Each strap on an orthosis's upper-arm cuff passes through a wire loop. This part ties that loop to the cuff. With two to a cuff, 600 are needed a year.

Datum: the centre of a 4 mm rivet through the cuff's wall; x toward the cuff's opening.

- Loop: 2 mm wire, 26 mm wide inside; its near wire is centred at x = 10 and must be free to swivel.
- A washer 12 mm across and 1 mm thick clamps this part against the cuff's outer face.
- A metal bar lies on the same face, its edge at x = −11.
- The strap pulls the loop toward +x with about 100 N.
- It lies under clothing, flat and without hard edges, and gets damp with sweat.

Webbing bends round the wire, lets the loop swivel and has no hard edge, so the tab is a short length of 25 mm webbing, 1 mm thick, folded once. The 25 mm width fits inside the 26 mm loop.

Both layers run back past the rivet to x = −10. The single 4.2 mm hole passes through both, so the washer clamps two layers and the pull is shared. The 10 mm behind the rivet keeps the hole away from the cut ends and stops 1 mm short of the bar.

Between the washer's edge at x = 6 and the wire there are 3 mm, in which the outer layer comes down from the fold to lie flat. Bar-tacks on both sides of the rivet hold the layers together. The folded tab is 22 mm long.

The model, in FreeCAD:

```python
"""Loop tab."""

import math
import FreeCAD as App
import Part
from FreeCAD import Vector

RIVET_HOLE = 4.2
BURR = (12, 4.3, 1)  # ISO 7093 M4: across, bore, thick
BURR_D = BURR[0]
WEB_W, WEB_T = 25, 1
SEAM = 0.2
DOUBLED = 2 * WEB_T + SEAM
WIRE_D = 2
FOLD = (WIRE_D + WEB_T) / 2  # radius of the webbing's middle round a wire
TAB_WIRE, TAB_TAIL, TAB_R = 10, 10, 2


def straights(path):
    """Start and end (x + z j) of each straight between two circles, and its direction."""
    runs = []
    for (x0, z0, r0), (x1, z1, r1) in zip(path, path[1:]):
        a, b = complex(x0, z0), complex(x1, z1)
        sine = (r1 - r0) / abs(b - a)
        way = (b - a) / abs(b - a) * complex(math.sqrt(1 - sine * sine), -sine)
        runs.append((a - 1j * way * r0, b - 1j * way * r1, way))
    return runs


def band_section(path, thickness):
    def at(point):
        return Vector(point.real, 0, point.imag)

    def beside(point, way, side):
        return at(point + 1j * way * side * thickness / 2)

    runs = straights(path)

    def edges_along(side):
        edges = []
        for i, (start, end, way) in enumerate(runs):
            edges.append(Part.LineSegment(beside(start, way, side), beside(end, way, side)).toShape())
            if i + 1 < len(runs):
                x, z, r = path[i + 1]
                bend_end, _, onward = runs[i + 1]
                # the middle of the bend lies along way - onward from its centre
                out = (way - onward) / abs(way - onward)
                middle = at(complex(x, z) + out * abs(r - side * thickness / 2))
                edges.append(Part.Arc(beside(end, way, side), middle, beside(bend_end, onward, side)).toShape())
        return edges

    first, last = [
        Part.LineSegment(beside(point, way, -1), beside(point, way, 1)).toShape()
        for point, way in ((runs[0][0], runs[0][2]), runs[-1][1:])
    ]
    return Part.Face(Part.Wire(edges_along(-1) + [last] + edges_along(1)[::-1] + [first]))


INNER, OUTER = WEB_T / 2, 1.5 * WEB_T + SEAM  # how far the middles of two layers lie off the shell


def tab_path():
    return [(-TAB_TAIL, -INNER, 0), (TAB_WIRE, -INNER - FOLD, -FOLD), (BURR_D / 2, -OUTER - TAB_R, TAB_R), (-TAB_TAIL, -OUTER, 0)]


path = tab_path()
width = WEB_W
thickness = WEB_T

section = band_section(path, thickness).translated(Vector(0, -width / 2, 0))
band = section.extrude(Vector(0, width, 0))

hole_depth = 2 * DOUBLED + 1
band = band.cut(Part.makeCylinder(RIVET_HOLE / 2, hole_depth, Vector(0, 0, -hole_depth / 2)))

result = band
Part.show(result)
```
